The electronics bay of a spraying drone is closed by a thin plastic shell on a nylon frame. The joint between their rims must keep out water and pesticide.

- Rim outline, from the middle of its straight back edge, forward and sideways in mm: (0, ±170), (58, ±170), (89, ±164), (203, ±132), (228, 0).
- The rim is level for the first 89 mm, then rises evenly, by 95 mm at the tip.
- The frame's rim is about 3 mm wide, the shell's 2.3 mm, both flush outside.
- The gap between them, measured upright, is 2.9 mm all round.
- Only four small screws, well inside the outline, draw the shell down, so the seal must be soft.
- The shell comes off for service and goes on again.
- Yearly need: 2,000.

Closed-cell EPDM foam suits this joint: it yields under a light shell, takes up no water through its cells, and stands weather and washing.

The free height is 4 mm. In a 2.9 mm gap it is squeezed by 28%, enough to follow small errors in both mouldings without bowing the shell. Height is measured upright everywhere, so the squeeze is the same on the slope as on the level.

A ring cut from flat 4 mm sheet would be squeezed by 40% on the slope, where the gap is only 2.4 mm square to the rim. I have it moulded to the rim's own shape instead, in one piece without a joint. It is 4 mm wide and flush outside, so it covers the 3 mm rim with about 1 mm to spare inside. It is glued to the frame's rim, which has no groove to hold it, and so stays in place when the shell comes off.

CAD program (CadQuery, mm):

```python
"""Front gasket, at its free height. x points forward and z up; the middle of the rim's straight back edge is at (133, 0, 670)."""

import cadquery as cq

HEIGHT = 885
FLOOR_Z, DECK_Z = 610, 670
FRONT_FACE = 133
HALF_WIDTH = 170
FRONT_PLAN = [(FRONT_FACE, HALF_WIDTH), (191, HALF_WIDTH), (222, 164), (308, 118), (332, 45)]
BROW, NOSE_TIP = (336, 132), (361, 765)  # x, y of the rim's corner; x, z of its tip
GASKET_T = 4
GASKET_WIDE = 4
FAR = 400  # past any piece


def rim_z(x):
    """Height of the front frame's rim: level, then rising to the nose."""
    start = FRONT_PLAN[2][0]
    return DECK_Z + max(x - start, 0) * (NOSE_TIP[1] - DECK_Z) / (NOSE_TIP[0] - start)


RIM_HALF = [*FRONT_PLAN[:3], BROW]
RIM_PLAN = [*RIM_HALF, (NOSE_TIP[0], 0), *((x, -y) for x, y in reversed(RIM_HALF))]


def rim_band(low, high):
    """All that lies between two heights above the front rim."""
    line = [(x, rim_z(x)) for x in (0, FRONT_PLAN[2][0], FAR + 50)]
    outline = [*((x, z + low) for x, z in line), *((x, z + high) for x, z in reversed(line))]
    return cq.Workplane("XZ").polyline(outline).close().extrude(FAR, both=True)


rim = cq.Workplane("XY").workplane(offset=FLOOR_Z).polyline(RIM_PLAN).close()
outer = rim.extrude(HEIGHT - FLOOR_Z)
inner = (
    cq.Workplane("XY")
    .workplane(offset=FLOOR_Z)
    .polyline(RIM_PLAN)
    .close()
    .offset2D(-GASKET_WIDE, "intersection")
    .extrude(HEIGHT - FLOOR_Z)
)

gasket = rim_band(0, GASKET_T).intersect(outer).cut(inner)

result = gasket
```
